- Four are needed a year, two for each robot.
- Job: carries a post that holds up a rear corner of the robot's floor pan, out beyond a swivel caster.
- Datum: the caster's swivel axis, and the underside of the steel pad that the caster bolts to.
- The pad ends 80 mm outboard of the axis. The caster's own bolting plate covers its underside out to 52 mm.
- The post is 16 mm thick, of steel. Its axis lies 164 mm outboard and 6 mm rearward. It hangs down from this part and is cut to length to suit.
- The turning caster wheel sweeps a radius of 155 mm, and at full spring travel rises to 22 mm below the pad.
- Load: 700 N downward at the post, from a person's step.
- Outdoors; coated together with the frame.

The arm must pass over the caster wheel, so only 22 mm of height is free under the pad. A flat steel bar fits there; a tube or a gusset would not leave much air. I cut it from 12.7 mm S235 plate, which leaves 9.6 mm above the wheel.

It is 40 wide and 119 long. The inner end laps 24 mm under the pad for welding and stops 4 mm short of the caster's plate. The outer end runs 11 mm past the post's axis, so the 16 mm post has a ledge of 3 mm for its weld.

At the pad's edge the load has a lever of 84 mm: 700 × 84 = 59 N m, over 40 × 12.7² / 6 = 1,075 mm³, gives 55 N/mm². The outer corners are rounded by 14 and the inner ones by 3. Laser cutting gives this outline in one pass, with no bending.

The part in CadQuery (millimetres):

```python
"""Outrigger. From its post inward: the origin lies on the post's axis at the lower face, and x runs outboard. The caster's axis is at x = -164, and the pad's underside at z = 12.7."""

import cadquery as cq

CASTER_PAD_T = 12.7
OUTRIGGER = (108, 40)

length, width = OUTRIGGER

result = (
    cq.Workplane("XY", origin=(-length, 0, 0))
    .box(length + 11, width, CASTER_PAD_T, centered=(False, True, False))
    .edges("|Z and <X")
    .fillet(3)
    .edges("|Z and >X")
    .fillet(14)
)
```
